Where a swivelling post enters its greased bearing housing, a rubber lip seal for a 45 mm shaft needs a running surface that stays smooth in wet abrasive fines, hosing and -20 to +40 °C. The part surrounds the 40.02 mm steel post directly under a hub, with a 2.5 mm radius in the corner between them; measured down from the hub's underside, the housing's mouth and the seal's back are at 13 mm, the seal's inner end is at 20 mm, and a 45 mm bearing ring on the post begins at 23 mm. It turns with the post by about 3 degrees either way, carries only the lip's light pressure, and enters the seal from above when the post is lowered in; 200 a year.

Rust pits under the lip would wear the rubber and let water into the bearings, so the sleeve is stainless 304, turned from hollow bar and blackened.

It is 23 mm long and fills the space between hub and bearing ring. The lower 12 mm is the 45 mm running land, finished to Ra 0.8. Its bottom edge tapers to 44 mm over 1.5 mm, so the lip rides up onto it instead of catching as the post goes down.

The bore is 40.06 mm, which leaves 0.04 mm on the diameter for retaining compound. The compound holds the sleeve and keeps water out of the joint.

A 2.5 mm chamfer at the top of the bore clears the post's corner radius. On a 45 mm outside diameter that chamfer would remove the whole end face, so the top 11 mm is enlarged to 47 mm. This leaves a flat ring about 1 mm wide against the hub, and the enlarged part ends 2 mm above the seal.

The model, in FreeCAD:

```python
"""Seal sleeve."""

import FreeCAD as App
import Part
from FreeCAD import Vector

NEEDLE_BORE = 45
NEEDLE_W = 20
NEEDLE_Z = 131
POST_D, NEEDLE_RING_W = 40, 30  # inner ring IR 40 x 45 x 30
POST_R = 2.5
SLEEVE_D, SLEEVE_HEAD_L = 47, 11
SLEEVE_BORE = POST_D + 0.06  # room for retaining compound
HUB_Z = 179
NEEDLE_RING_Z = NEEDLE_Z - (NEEDLE_RING_W - NEEDLE_W) / 2
SLEEVE_L = HUB_Z - NEEDLE_RING_Z - NEEDLE_RING_W
LEAD_IN, LEAD_IN_L = 0.5, 1.5  # taper that the seal's lip rides up

profile = Part.makePolygon([
    Vector(SLEEVE_BORE / 2, 0, -SLEEVE_L),
    Vector(NEEDLE_BORE / 2 - LEAD_IN, 0, -SLEEVE_L),
    Vector(NEEDLE_BORE / 2, 0, -SLEEVE_L + LEAD_IN_L),
    Vector(NEEDLE_BORE / 2, 0, -SLEEVE_HEAD_L),
    Vector(SLEEVE_D / 2, 0, -SLEEVE_HEAD_L),
    Vector(SLEEVE_D / 2, 0, 0),
    Vector(SLEEVE_BORE / 2 + POST_R, 0, 0),
    Vector(SLEEVE_BORE / 2, 0, -POST_R),
    Vector(SLEEVE_BORE / 2, 0, -SLEEVE_L),
])
sleeve = Part.Face(profile).revolve(Vector(0, 0, 0), Vector(0, 0, 1), 360)

result = sleeve
Part.show(result)
```
